A thin steel band covers the slot of a linear actuator, and at each end one of these holds it down on the end block. Measured from the joint between body and end block, on the band's centreline, the band is 22 mm wide and 1 mm thick and overlaps the block by 10 mm; two M2.5 threads, 6.5 mm deep, lie 5 mm out and 5 mm to either side, and at one end everything, with button heads 4.7 mm across and 1.4 high, must stay inside a recess 23 mm wide, 10.5 mm long and 4 mm deep. The band is not under tension, so the clip only resists knocks and wiping; 200 are needed a year, for indoor use beside a plasma jet.

The recess settles the thickness. The band takes 1 mm and the screw heads 1.4 mm of its 4 mm depth, so a 1.5 mm clip brings the stack to 3.9 mm and nothing stands proud.

Stainless 304 sheet needs no paint, and laser cutting makes outline and holes in one step. Tumbling then takes off the burr, which matters on a piece that hands wipe past.

The outline is a plain slot shape, 19 mm across the band and 9 mm along it. Its round ends are concentric with the two 2.9 mm screw holes, so each hole has 3 mm of metal round it. The clip covers most of the band's width and spreads the pressure of two small heads that would otherwise bear on the thin band alone. It is symmetrical, so it can't be fitted the wrong way round.

The model, in FreeCAD:

```python
"""Band clip. The origin is on its underside, midway between the holes and 5 mm out from the joint; y runs across the band."""

import FreeCAD as App
import Part
from FreeCAD import Vector

CLEARANCE = {2.5: 2.9, 3: 3.4, 4: 4.5, 5: 5.5, 6: 6.6}
CLIP_L, CLIP_W, CLIP_T, CLIP_PITCH = 19, 9, 1.5, 10
CLIP_YS = (-CLIP_PITCH / 2, CLIP_PITCH / 2)


def holes(points, d):
    """Round holes through the clip."""
    return [Part.makeCylinder(d / 2, CLIP_T + 2, Vector(x, y, -1)) for x, y in points]


r = CLIP_W / 2
y_end = CLIP_L / 2 - r  # centres of the round ends

outline = Part.Wire([
    Part.LineSegment(Vector(r, -y_end, 0), Vector(r, y_end, 0)).toShape(),
    Part.Arc(Vector(r, y_end, 0), Vector(0, CLIP_L / 2, 0), Vector(-r, y_end, 0)).toShape(),
    Part.LineSegment(Vector(-r, y_end, 0), Vector(-r, -y_end, 0)).toShape(),
    Part.Arc(Vector(-r, -y_end, 0), Vector(0, -CLIP_L / 2, 0), Vector(r, -y_end, 0)).toShape(),
])
clip = Part.Face(outline).extrude(Vector(0, 0, CLIP_T))
clip = clip.cut(holes([(0, y) for y in CLIP_YS], CLEARANCE[2.5]))

result = clip
Part.show(result)
```
